Design the screw cap that seals a cable entry inside a glove box. It squeezes a soft insert against the end of a threaded neck, and is taken off by hand to pass a plug.

- Neck: M64 x 2 outside, 42 mm bore, with a 1.5 mm chamfer at its end. Take the end face as datum.
- A fixed nut on the same neck begins 11 mm behind the datum, and the tightened cap must not touch it.
- Insert: sponge disc, 60 mm across and 3 mm thick, sealing at 2 mm. It pushes back with about 50 kPa.
- Plugs up to 40 mm wide pass through.
- Dry nitrogen or argon with solvent vapours, -20 to +70 °C.
- Yearly need: 300.

The insert pushes on the ring between 42 and 60 mm: 1442 mm² × 0.05 MPa = 72 N. A plastic thread holds that easily. Polypropylene also stands the vapours, and at 300 a year it is cheaper to turn caps from rod than to pay for an unscrewing mould.

The cap is 72 mm across and 15 mm high. Its end wall is 3.3 mm thick with a 42 mm hole, matching the neck so that the plug meets no step. With the insert at 2 mm, the skirt reaches 15 - 3.3 - 2 = 9.7 mm down the neck and stays 1.3 mm clear of the nut.

Behind the end wall a relief, 4 mm wide and 65 mm across, lets the threading tool run out and leaves 3.5 mm of wall. The remaining 7.7 mm of thread gives nearly four turns. The outer rim has a 1.5 mm chamfer for the fingers.

The part in FreeCAD (millimetres):

```python
"""Lead-in cap. z = 0 is its outer face and z rises towards the nut; the neck's end face lies at z = 5.3 when the insert is at 2 mm."""

import FreeCAD as App
import Part
from FreeCAD import Vector

RELIEF_W = 4
RELIEF_DEEP = 1.5
HOLE_PLAY = 1
FITTING_THREAD = 64  # M64 x 2
HUB_D = 72
CAP_H = 15
CAP_TOP = 3.3
LEAD_IN_BORE = 42  # passes a plug of 40, such as a straight CEE 7/7

cap = Part.makeCylinder(HUB_D / 2, CAP_H)
bottom_edges = [e for e in cap.Edges if abs(e.CenterOfMass.z) < 0.01]
cap = cap.makeChamfer(RELIEF_DEEP, bottom_edges)

bore = Part.makeCylinder(LEAD_IN_BORE / 2, CAP_H + 2, Vector(0, 0, -1))
thread = Part.makeCylinder(FITTING_THREAD / 2, CAP_H, Vector(0, 0, CAP_TOP))
relief = Part.makeCylinder((FITTING_THREAD + HOLE_PLAY) / 2, RELIEF_W, Vector(0, 0, CAP_TOP))

result = cap.cut(bore).cut(thread).cut(relief).removeSplitter()
Part.show(result)
```
